Two plates, front and rear, carry the jaw axles of a tree shear and close its body. One design should serve both ends. Datum: midway between the axles, on their line; x across, z up.

- Axles of 45 mm at x = ±208. A boss 16 mm thick and 74 mm wide is welded round each, outside.
- Body walls: M12 fitted bolts with 13 mm shanks at (±75, 104) and (0, -13).
- Further M12 bolts at (-75, 16), (75, 26) and (±75, -22); at the front only, two more hold the blade at (-149, -73) and (195, -73).
- A held stem of up to 210 mm comes up to z = -59 in the middle.
- Load: about 150 kN outward at each axle, at every full-pressure stall.
- Stems scrape along the plates; mud and rain.
- 300 a year.

The axles are pushed apart, so the plate works as a tie between two holes. At the left hole, the narrower one, 79 mm of height remains beside the bore. In 12.7 mm plate that means 150,000 / (79.1 x 12.7) = 149 MPa on average, and more than twice that at the hole's edge if the boss is not counted. S355 would be at its yield there. Wear steel of 450 HB yields near 1,200 MPa and also stands the scraping.

The middle is pulled off its centre. Less the bolt hole at (0, -13), the section there has 2,083 mm² and its centre lies 50 mm above the axles' line. With the body walls not counted, the pull gives 72 MPa and the bending another 133 MPa at the lower edge, 205 MPa together. Beside the bolt hole it is 72 + 90 = 162 MPa, and more than twice that at the hole's edge. The wear steel's yield is far above this too.

But the load returns at every stall, and yield does not settle that. A plate with bolt holes stands two million loads of 90 MPa, so 162 MPa allows about 2,000,000 x (90 / 162)³ = 340,000 stalls. The bolt holes at (±75, -22) bear nearly as much, about 157 MPa. The left axle hole has its 149 MPa too, and beside a weld a plate stands less than 90 MPa. No life is set, so all these holes, the welds round the bosses and the lower edge must be looked over for cracks at services well before that count.

The lower edge rises to z = -43 between the axles, which keeps it clear of the stem. Lobes either side run down to -93 and back the blade's corner bolts. The top narrows to 172 mm.

All nine bolt holes are in both plates; at the rear two stay empty, which is cheaper than a second drawing. Two 8 mm holes locate the plate in its jig. The laser cuts the outline. The axle holes are bored after the bosses are welded on, and the fitted holes are reamed.

The bosses have a radius of 37 mm and are welded all round. An edge 38.3 mm from the axle's centre would leave a ledge of 1.3 mm, too little for a fillet weld, and one at 41.5 mm would leave 4.5 mm, still short of a 5 mm weld. So the edge round the outer end of both lies at least 43 mm from the axle's centre, which leaves 6 mm for a 5 mm weld.

The part in OpenSCAD (millimetres):

```openscad
// Frame plate, drawn lying flat: y here is the brief's height z, and z runs through the thickness.

$fn = 192;
eps = 0.01;

T12 = 12.7;
FITTED_M12 = 13;  // reamed for the shank of a fitted bolt, DIN 610
PIVOT_X = 208;
AXLE_D = 45;
FRAME_TOP = 134;
FRAME_TOP_HALF = 86;
FRAME_BOTTOM = -93;
FRAME = [
    [FRAME_TOP_HALF, FRAME_TOP, 4], [-FRAME_TOP_HALF, FRAME_TOP, 4],
    [-270, 11, 38], [-192, FRAME_BOTTOM, 4], [-122, FRAME_BOTTOM, 30],
    [-58, -43, 40], [58, -43, 60], [130, FRAME_BOTTOM, 70],
    [213, FRAME_BOTTOM, 4], [264, 18, 38]
];  // at least 43 from the axles' centres, for the welds round the bosses
WALL_BOLTS = [[-75, 104], [75, 104], [0, -13]];
SIDE_BOLTS = [[-75, 16], [75, 26], [-75, -22], [75, -22]];
CORNER_BOLTS = [[-149, -73], [195, -73]];
FRONT_BOLTS = concat(WALL_BOLTS, SIDE_BOLTS, CORNER_BOLTS);
JIG_HOLES = [[-75, -3], [75, 0]];
JIG_HOLE_D = 8;
NEAR_PIVOT = [-PIVOT_X, 0];
FAR_PIVOT = [PIVOT_X, 0];

function xy(corner) = [corner[0], corner[1]];
function unit(v) = v / norm(v);

// The arc that rounds corner p, between its neighbours a and b, to radius r.
function corner_arc(a, p, b, r) =
    let (
        u = unit(a - p),
        v = unit(b - p),
        angle = acos(u * v),
        centre = p + unit(u + v) * r / sin(angle / 2),
        from = p + u * r / tan(angle / 2) - centre,
        start = atan2(from[1], from[0]),
        sweep = sign(cross(v, u)) * (180 - angle),
        steps = ceil($fn * abs(sweep) / 360)
    )
    [for (i = [0 : steps])
        let (t = start + sweep * i / steps)
        centre + r * [cos(t), sin(t)]];

// A flat shape through corners [x, y, radius].
module outline(corners) {
    n = len(corners);
    polygon([
        for (i = [0 : n - 1])
            each corner_arc(xy(corners[(i + n - 1) % n]), xy(corners[i]),
                            xy(corners[(i + 1) % n]), corners[i][2])
    ]);
}

module holes(places, d) {
    for (place = places)
        translate([place[0], place[1], -eps])
            cylinder(d = d, h = T12 + 2 * eps);
}

difference() {
    linear_extrude(T12) outline(FRAME);
    holes([NEAR_PIVOT, FAR_PIVOT], AXLE_D);
    holes(FRONT_BOLTS, FITTED_M12);
    holes(JIG_HOLES, JIG_HOLE_D);
}
```
